A floor-standing laser cutter needs the skin of its lid, with a window and air inlets.

Datum: y back from the cabinet's front, z up from the floor, x from mid-width.

- Opening: 805 mm wide, from a flap ending at z 805 to the roof's edge at y 502.
- Outline: flush with the cabinet, whose front rises to z 1020, slopes to y 120, z 1060, then runs level.
- Hinges: two, 600 mm apart, pins at y 501; M4 screws 25 mm apart at y 488.5.
- Side plates, 2 mm, run along both ends and take 104 N from each gas strut.
- Window: acrylic, 664 x 310 x 4 mm, centred at y 305, with ten fixing holes 10 mm inside its edges.
- Handle: two M4 screws 100 mm apart.
- Earth strap: one M4 stud.
- Air enters at the front. The beam runs level at z 927.5 and must meet no opening.
- A fixed plate stands at y 13 inside the left end.
- 400 a year.

One blank of 1.2 mm DC01, laser-cut and folded, gives front, slope and top without a seam. It is powder-coated after the side plates are welded on.

The skin is 801 mm wide, which leaves 2 mm at each side. It starts at z 808, 3 mm above the flap, and ends at y 500, 2 mm from the roof. A 15 mm rim stiffens the hinge edge. The lip at the bottom is only 11 mm deep, so it stays 2 mm ahead of the fixed plate.

Air comes in through two rows of 53 upright slots, 30 x 4 mm, about 124 cm² in all. The rows are centred at z 885 and 955. Between them the sheet is whole from z 900 to 940, and the beam at 927.5 lies in that band.

The window opening is 624 x 270 mm, so the acrylic laps the steel by 20 mm all round. Ten 4 mm holes take press-in studs, which leave no screw heads outside. The handle's holes lie at z 849, below the slots.

CAD program (CadQuery, mm):

```python
"""Lid."""

import cadquery as cq

SHEET = 1.2
CLEAR = {3: 3.4, 4: 4.5, 5: 5.5, 6: 6.6, 8: 9}
TOP = 1060
KNEE, SLOPE_DEPTH = 1020, 120
BAY_LEFT, BAY_RIGHT = 60, 865
BAY_MID, BAY_WIDTH = (BAY_LEFT + BAY_RIGHT) / 2, BAY_RIGHT - BAY_LEFT
LID_LOW, LID_HINGE_Y, LID_RIM, LID_HINGE_SPAN = 808, 501, 15, 600
LID_WIDTH = BAY_WIDTH - 4
LID_SLOTS, LID_SLOT_PITCH, LID_SLOT, LID_SLOT_Z = 53, 12.8, (30, 4), (885, 955)
LID_LIP = 11
WINDOW = (624, 270)
WINDOW_Y = 305
WINDOW_LAP = 20
HANDLE_SPAN = 100
HANDLE_Z = 849
HINGE_HOLES = 25
HINGE_GAP = 1
LID_EARTH = (100, 476)


def pair(span, mid=0):
    return [mid - span / 2, mid + span / 2]


def row(count, pitch, mid=0):
    return [mid + (i - (count - 1) / 2) * pitch for i in range(count)]


def grid(us, vs):
    return [(u, v) for u in us for v in vs]


def hinge_holes(span, line, side, mid=0):
    """The holes for one leaf of each of two hinges."""
    return [(u, line + side * HINGE_HOLES / 2) for centre in pair(span, mid) for u in pair(HINGE_HOLES, centre)]


LID_REAR = LID_HINGE_Y - HINGE_GAP
WINDOW_STUDS = (grid(row(4, (WINDOW[0] + WINDOW_LAP) / 3), pair(WINDOW[1] + WINDOW_LAP, WINDOW_Y))
                + grid(pair(WINDOW[0] + WINDOW_LAP), [WINDOW_Y]))

# A closed sheet tube with bent corners, inside radius one thickness
tube = (
    cq.Workplane("YZ")
    .polyline([(LID_REAR, LID_LOW), (LID_REAR, TOP), (SLOPE_DEPTH, TOP), (0, KNEE), (0, LID_LOW)])
    .close()
    .extrude(LID_WIDTH / 2, both=True)
    .edges("|X")
    .fillet(2 * SHEET)
    .faces("<X or >X")
    .shell(-SHEET)
)

# Open the tube between the front lip and the rear rim
opening = (
    cq.Workplane("YZ")
    .polyline([
        (LID_LIP, LID_LOW),
        (LID_REAR, LID_LOW),
        (LID_REAR, TOP - LID_RIM),
        (LID_REAR - 2 * SHEET, TOP - LID_RIM),
        (LID_LIP, LID_LOW + 2 * SHEET),
    ])
    .close()
    .extrude(LID_WIDTH / 2, both=True)
)
lid = tube.cut(opening)

# Front: vent slots and handle holes
front = cq.Workplane("XZ")
lid = lid.cut(
    front.pushPoints(grid(row(LID_SLOTS, LID_SLOT_PITCH), LID_SLOT_Z)).slot2D(*LID_SLOT, 90).extrude(-SHEET)
)
lid = lid.cut(
    cq.Workplane("XZ").pushPoints(grid(pair(HANDLE_SPAN), [HANDLE_Z])).circle(CLEAR[4] / 2).extrude(-SHEET)
)

# Top: window, its studs, the earth stud and the hinge holes
lid = lid.cut(
    cq.Workplane("XY", origin=(0, WINDOW_Y, TOP)).rect(*WINDOW).extrude(-SHEET).edges("|Z").fillet(10)
)
lid = lid.cut(
    cq.Workplane("XY", origin=(0, 0, TOP))
    .pushPoints([*WINDOW_STUDS, (LID_EARTH[0] - BAY_MID, LID_EARTH[1])])
    .circle(4 / 2)
    .extrude(-SHEET)
)
lid = lid.cut(
    cq.Workplane("XY", origin=(0, 0, TOP))
    .pushPoints(hinge_holes(LID_HINGE_SPAN, LID_HINGE_Y, -1))
    .circle(CLEAR[4] / 2)
    .extrude(-SHEET)
)

result = lid
```
